- One half of a pneumatic clamp's head; 1,500 a year. It houses a toggle linkage.
- Datum: rod axis x = 0, arm shaft's height z = 0, parting y = 0; this half lies at −y.
- Other half: 3 mm dowels at (x, z) = (19.5, 24), (−11, −31); M4 threads at (−11.5, 4.5), (16, −12.5).
- Shaft bush 14 x 8 at x = 17, from y = −6.9. Crank to y = −6.5, reaching 20 from the shaft.
- Rollers 11.5, to y = −9.9, z = 14.4 to −9.3, or to −20.3 with the short spacer that lets the arm open 105° instead of 60°. Behind them a 2.5 plate, to y = −11; in front a 2.56 x 5 x 30 rail.
- The rollers' pin, with a 9 mm washer, ends at y = −10.9.
- Stop block 14.5 x 5.5 under z = 25.9; 5 mm release pin above it, x = −1.
- Gland collar 18, z = −42.8 to −40.2; cylinder face z = −45, M3 rod at (14.5, −4.2).
- Brackets: M6 at y = −10, z = −39.5 and −24.5, faces x = ±17.
- Arm legs pass at y = −16.5.
- Loads: 2.9 kN rearward on the plate, 2.3 kN forward on the bush.

Everything inside can be laid in from the parting, so every pocket opens there and none is deeper than 12.5 mm. That suits milling from 6061-T6. 1,500 a year would not repay a die-casting tool.

The shell is 15.5 thick, which leaves 1 mm to the arm's leg. The bush is pressed against a 0.6 mm lip. The rail's groove is 2.5 wide for a 2.56 rail, so a press fit alone holds it. The walls behind plate and rail are held to ±0.02, because they set the rollers' play. The lip on the groove's other side is held to ±0.02 too, so that at least 0.01 of the rail's 0.06 press is left. The dowel holes are H7 within 0.015, so any two halves close without fitting.

Counterbores 8 x 3.2 sink low M4 screw heads, since the arm's leg sweeps close by. The M6 holes have 7 mm of full thread. A lightening pocket at the rear ends at z = −1, well below the rollers' place at z = 14.4, where the clamp locks and the thrust peaks.

The part in CadQuery (millimetres):

```python
"""Near shell."""

import math
import cadquery as cq

ROOM = 0.05  # a side, round what lies in a pocket
LEAD_IN = 0.3
PITCH = {3: 0.5, 4: 0.7, 5: 0.8, 6: 1.0}
DRILL_POINT = 140
WIDTH, DEPTH, EDGE = 31, 39, 1
NECK_H = 26
NECK_DEPTH = 34
SHAFT_X, SHAFT_OVER_NECK = 17, 45
HEAD_FOOT = -SHAFT_OVER_NECK
CHIN_Z = HEAD_FOOT + NECK_H
HEAD_FRONT, HEAD_TOP, HEAD_R, CHIN = 27.5, 28, 8, 5
SHOULDER_Z, SHOULDER_LEAN = -3, 15
MOUNT_M, MOUNT_ACROSS, MOUNT_ALONG, MOUNT_THREAD, MOUNT_DRILL = 6, 20, 15, 8.5, 10  # fixture faces, front and rear: in this half 2 x M6 on each, 15 apart and 10 from the parting, full thread 7 deep
MOUNT_ZS = [HEAD_FOOT + (NECK_H + way * MOUNT_ALONG) / 2 for way in (-1, 1)]
SHELL_SCREWS = [(-11.5, 4.5), (16, -12.5)]
SHELL_CLEAR = 4.5
SHELL_CBORE = 8
SHELL_CBORE_H = 3.2
DOWELS = [(19.5, 24), (-11, -31)]
DOWEL_D = 3
DOWEL_HOLE = 7
TIE_X = 14.5
TIE_M = 3
TIE_Y = 4.2
TIE_RODS = [(TIE_X, -TIE_Y), (TIE_X, TIE_Y), (-TIE_X, TIE_Y)]
TIE_THREAD, TIE_DRILL = 9, 11
GLAND_NECK_D = 15
GLAND_NECK_H = 2
GLAND_COLLAR_D = 18
GLAND_COLLAR_H = 3
GLAND_TOP = GLAND_NECK_H + GLAND_COLLAR_H
COLLAR_GROOVE_D = GLAND_COLLAR_D + 0.4
CRANK = 14
OVER_CENTRE = 0.4
SIDE_PLAY = 0.1
ROD_PIN_Z = CRANK + OVER_CENTRE
NEEDLE_L = 5.8
ROLLER_D = 11.5
ROLLER_W = NEEDLE_L
CLEVIS_W = 8
CLEVIS_TOP = 6
ROLLER_Y = CLEVIS_W / 2 + SIDE_PLAY
PIN_SHOULDER_Y = ROLLER_Y + ROLLER_W + SIDE_PLAY
PIN_HEAD_D = 9
CRANK_W = 13
BUSH_D = 14
BUSH_L = 8
BUSH_LIP_D = 12.5
ROOM_DEPTH = CRANK_W / 2 + SIDE_PLAY  # the shells' milled floors set the crank's end play
BUSH_Y = ROOM_DEPTH + 0.3  # a bush that is 0.25 too long still lies under the floor
PLATE_T, PLATE_L, PLATE_END_PLAY = 2.5, 39.7, 0.25
KEY_W, KEY_PLAY = 22, 0.15  # width of guide plate and stop, which reach into both shells
RAIL_H, RAIL_L, RAIL_Z, RAIL_PRESS, TRACK_PLAY = 5, 30, 3, 0.06, 0.12
RAIL_T = PLATE_T + RAIL_PRESS  # ground to h6
RAIL_X, RAIL_DEPTH = ROLLER_D / 2 + TRACK_PLAY + RAIL_T / 2, ROOM_DEPTH + 2 * SIDE_PLAY + RAIL_H
STOP_L, STOP_H = 14.5, 5.5
STOP_Z = ROD_PIN_Z + CLEVIS_TOP
TRACK_DEPTH, KEY_DEPTH = PIN_SHOULDER_Y + KEY_PLAY, KEY_W / 2 + KEY_PLAY
TUNNEL_X, ROOM_FRONT, ROOM_TOP, ROOM_SILL, POCKET_R = 6, 25, 20.5, -8.5, 1.6
SILL_X, SILL_KNEE, SILL_FOOT, SILL_R, CORNER_R = 10, -15, -21, 2, 3.5
TRACK_END, TRACK_ROOM = -20.3, 0.2  # the lowest place of the rollers' axis; round rollers and pin
LIGHTENING_AT, LIGHTENING_W, LIGHTENING_H, LIGHTENING_DEPTH = (-13.75, -6), 7.5, 10, 12.5
RELEASE_X = -1
RELEASE_D = 5


def rounded_polygon(corners):
    """A sketch through corners (x, y) or (x, y, radius)."""
    points = [c[:2] for c in corners]
    sketch = cq.Sketch().polygon(points + points[:1])
    for x, y, radius in (c for c in corners if len(c) == 3):
        sketch = sketch.vertices(cq.NearestToPointSelector((x, y, 0))).fillet(radius).reset()
    return sketch


def rounded_rectangle(at, width, height, radius):
    return cq.Sketch().push([at]).rect(width, height).reset().vertices().fillet(radius).reset()


def drilled(at, into, d, depth, thread=0):
    """The room of a blind hole with its drill point; with thread, d is the thread's size and that much of it is tapped."""
    r = (d - PITCH[d] if thread else d) / 2
    mouth = [(d / 2, 0), (d / 2, thread), (r, thread)] if thread else [(r, 0)]
    point = r / math.tan(math.radians(DRILL_POINT / 2))
    hole = (
        cq.Workplane("XZ")
        .polyline([(0, 0), *mouth, (r, depth), (0, depth + point)])
        .close()
        .revolve(360, (0, 0, 0), (0, 1, 0))
    )
    return hole.val().moved(cq.Plane(origin=at, normal=into).location)


def lead_in(at, into, d, size=LEAD_IN):
    """The room of a chamfer at a hole's mouth."""
    return cq.Solid.makeCone(d / 2 + size, d / 2 - size, 2 * size, cq.Vector(*at), cq.Vector(*into))


def head_outline():
    neck, rear = NECK_DEPTH / 2, -DEPTH / 2
    crown = rear + (HEAD_TOP - SHOULDER_Z) * math.tan(math.radians(SHOULDER_LEAN))
    return rounded_polygon([(-neck, HEAD_FOOT), (neck, HEAD_FOOT), (neck, CHIN_Z), (HEAD_FRONT - CHIN, CHIN_Z), (HEAD_FRONT, CHIN_Z + CHIN),
                            (HEAD_FRONT, HEAD_TOP, HEAD_R), (crown, HEAD_TOP, HEAD_R), (rear, SHOULDER_Z), (rear, CHIN_Z), (-neck, CHIN_Z)])


def linkage_room():
    """Tunnel for rod and clevis, and the sweep of link and crank through 105 degrees."""
    foot = HEAD_FOOT + GLAND_COLLAR_H
    return rounded_polygon([(-TUNNEL_X, foot, CORNER_R), (TUNNEL_X, foot, CORNER_R), (TUNNEL_X, SILL_FOOT), (SILL_X, SILL_KNEE, CORNER_R),
                            (SILL_X, ROOM_SILL, SILL_R), (ROOM_FRONT, ROOM_SILL, ROOM_FRONT - SHAFT_X), (ROOM_FRONT, ROOM_TOP, CORNER_R), (-TUNNEL_X, ROOM_TOP, CORNER_R)])


def upright_slot(x, bottom, top, width):
    """From the centre of one round end to the other."""
    return cq.Sketch().push([(x, (bottom + top) / 2)]).slot(top - bottom, width, 90).reset()


def roller_track():
    """It runs out into the stop's pocket."""
    r, top = ROLLER_D / 2 + TRACK_ROOM, STOP_Z + CORNER_R + POCKET_R
    track = rounded_polygon([(-r, TRACK_END), (r, TRACK_END), (r, top, CORNER_R), (-r, top, CORNER_R)])
    return track.push([(0, TRACK_END)]).circle(r).reset().clean()


def pin_lane():
    """For the head and the washer of the clevis pin, with the rollers on the plate or on the rails."""
    return upright_slot(TRACK_PLAY / 2, TRACK_END, ROD_PIN_Z, PIN_HEAD_D + TRACK_PLAY + 2 * TRACK_ROOM)


def plate_slot(grow=0.0):
    width = PLATE_T + 2 * ROOM
    return upright_slot(-ROLLER_D / 2 - PLATE_T + width / 2, STOP_Z - PLATE_L - 2 * PLATE_END_PLAY, STOP_Z + POCKET_R, width + 2 * grow)


def rail_groove():
    return upright_slot(RAIL_X, RAIL_Z - RAIL_L / 2, RAIL_Z + RAIL_L / 2, PLATE_T)


def stop_pocket(grow=0.0):
    return rounded_rectangle((RELEASE_X, STOP_Z + STOP_H / 2 - ROOM),
                             STOP_L + 2 * (ROOM + grow), STOP_H + 2 * (ROOM + grow), POCKET_R + grow)


def lightening_pocket():
    return rounded_rectangle(LIGHTENING_AT, LIGHTENING_W, LIGHTENING_H, CORNER_R)


side = -1

outer, inward = side * WIDTH / 2, (0, side, 0)
piece = (
    cq.Workplane("XZ")
    .placeSketch(head_outline())
    .extrude(WIDTH / 2)
    .faces("<Y")
    .edges()
    .filter(lambda e: e.Center().z > CHIN_Z + 1e-6)
    .chamfer(EDGE)
)

for pocket, depth in ((linkage_room(), ROOM_DEPTH), (roller_track(), TRACK_DEPTH), (pin_lane(), KEY_DEPTH), (plate_slot(), KEY_DEPTH),
                      (rail_groove(), RAIL_DEPTH), (stop_pocket(), KEY_DEPTH), (lightening_pocket(), LIGHTENING_DEPTH)):
    piece = piece.cut(cq.Workplane("XZ").placeSketch(pocket).extrude(depth))
for pocket in (plate_slot, stop_pocket):  # lead-ins
    piece = piece.cut(
        cq.Workplane("XZ")
        .placeSketch(pocket(LEAD_IN), pocket().moved(cq.Location(cq.Vector(0, 0, LEAD_IN))))
        .loft(ruled=True)
    )

# Seat of the shaft bush, with a lip to press it against
shaft = cq.Workplane("XZ", origin=(SHAFT_X, 0, 0))
piece = piece.cut(shaft.circle(BUSH_D / 2).extrude(BUSH_Y + BUSH_L))
piece = piece.cut(cq.Workplane("XZ", origin=(SHAFT_X, 0, 0)).circle(BUSH_LIP_D / 2).extrude(WIDTH / 2))
piece = piece.cut(lead_in((SHAFT_X, side * ROOM_DEPTH, 0), inward, BUSH_D))

# Half seats of the gland and the release pin
piece = piece.cut(cq.Workplane("XY", origin=(0, 0, HEAD_FOOT)).circle(GLAND_NECK_D / 2).extrude(GLAND_TOP))
piece = piece.cut(cq.Workplane("XY", origin=(0, 0, HEAD_FOOT + GLAND_NECK_H)).circle(COLLAR_GROOVE_D / 2).extrude(GLAND_COLLAR_H))
piece = piece.cut(cq.Workplane("XY", origin=(RELEASE_X, 0, HEAD_TOP)).circle(RELEASE_D / 2).extrude(-STOP_H / 2))

for x, z in DOWELS:
    piece = piece.cut(drilled((x, 0, z), inward, DOWEL_D, DOWEL_HOLE))
    piece = piece.cut(lead_in((x, 0, z), inward, DOWEL_D))
piece = (
    piece.copyWorkplane(cq.Workplane("XZ", origin=(0, outer, 0)))
    .pushPoints(SHELL_SCREWS)
    .cboreHole(SHELL_CLEAR, SHELL_CBORE, SHELL_CBORE_H, WIDTH / 2)
)
for way in (-1, 1):
    for z in MOUNT_ZS:
        piece = piece.cut(drilled((way * NECK_DEPTH / 2, side * MOUNT_ACROSS / 2, z), (-way, 0, 0), MOUNT_M, MOUNT_DRILL, MOUNT_THREAD))
for x, y in TIE_RODS:
    if y * side > 0:
        piece = piece.cut(drilled((x, y, HEAD_FOOT), (0, 0, 1), TIE_M, TIE_DRILL, TIE_THREAD))

result = piece
```
